The crank wheel is the part of the mechanism that people watch: it turns in front of a wave-shaped plate and moves a dolphin up and down. Distances are from the plate's outer face.

- The shaft ends in a collar 13 mm across, whose outer face is at 2.6 mm, and a knurled spigot of 9 mm that reaches 6.3 mm. These carry the wheel.
- No shaft end may show from outside.
- A bearing flange stands 1 mm proud of the plate. A washer begins at 8 mm.
- The crank pin, a 2 mm steel dowel, sits 10.5 mm from the axis. A hand on the dolphin loads it with up to 31 N at 10.5 mm from the plate.
- The nearest neighbour comes within 20.9 mm of the axis.
- It turns at 24 rpm, in heated rooms. 2,400 a year.

Mahogany gives a dark wheel against the plate, and a router cuts it from flat stock. The wheel is 6 mm thick and fills the space from 2 to 8 mm, which leaves 1 mm over the bearing flange.

To hide the shaft, the bore is blind: 8.9 mm across for a press fit and 4.4 mm deep, with 1.6 mm of wood left in front. A recess 13.2 mm across and 0.6 mm deep takes the collar. The wheel is pressed home there with epoxy on the collar and the spigot, and does not reach the shaft with the bore's floor. The hand's 31 N acts 7.9 mm beyond the collar's face and tips the wheel with 245 N·mm. A dry collar would only push back on one side; the epoxy holds the other side down and keeps the wheel from rocking. Even without the spigot's help the glued ring sees about 1.6 MPa, less than mahogany bears across its grain.

The outline has eight lobes and is 36.6 mm across, 2.6 mm short of the nearest neighbour. The valleys are rounded to 1.05 mm, for a small cutter. The crank pin's 1.9 mm hole lies in line with a lobe and goes right through, so the dowel is gripped over the full 6 mm.

The part in OpenSCAD (millimetres):

```openscad
// Wheel. Its back lies at z = 0, which is 2 mm from the plate's outer face; +z points away from the plate.

$fn = 96;
eps = 0.01;

LEAD_IN = 0.3;  // at the mouth of the spigot's bore
THROW = 10.5;
LOBES = 8;
LOBE_AT = 12;
LOBE_R = 6.3;
VALLEY_R = 1.05;
WHEEL_T = 6;
WHEEL_OFF = 2;
PIN_HOLE_D = 1.9;
FLANGE_T = 1;
SHOULDER_L = 0.3;
SHAFT_FLOAT = 0.3;  // gap between the bearing and the shaft's shoulder
WHEEL_BORE = 8.9;
WHEEL_GRIP = 4.4;
COLLAR_T = 1;
COLLAR_SEAT_D = 13.2;
COLLAR_SUNK = FLANGE_T + SHAFT_FLOAT + SHOULDER_L + COLLAR_T - WHEEL_OFF;

module wheel_outline() {
    offset(r = -VALLEY_R)
        offset(delta = VALLEY_R)
            union() {
                circle(LOBE_AT);
                for (i = [0 : LOBES - 1])
                    rotate(i * 360 / LOBES)
                        translate([LOBE_AT, 0])
                            circle(LOBE_R);
            }
}

module wheel() {
    difference() {
        linear_extrude(WHEEL_T)
            wheel_outline();

        // collar seat
        translate([0, 0, -eps])
            cylinder(d = COLLAR_SEAT_D, h = COLLAR_SUNK + eps);

        // blind bore and its lead-in
        translate([0, 0, -eps])
            cylinder(d = WHEEL_BORE, h = WHEEL_GRIP + eps);
        translate([0, 0, COLLAR_SUNK - eps])
            cylinder(r1 = WHEEL_BORE / 2 + LEAD_IN + eps, r2 = WHEEL_BORE / 2, h = LEAD_IN + eps);

        // pin hole
        translate([THROW, 0, -eps])
            cylinder(d = PIN_HOLE_D, h = WHEEL_T + 2 * eps);
    }
}

wheel();
```
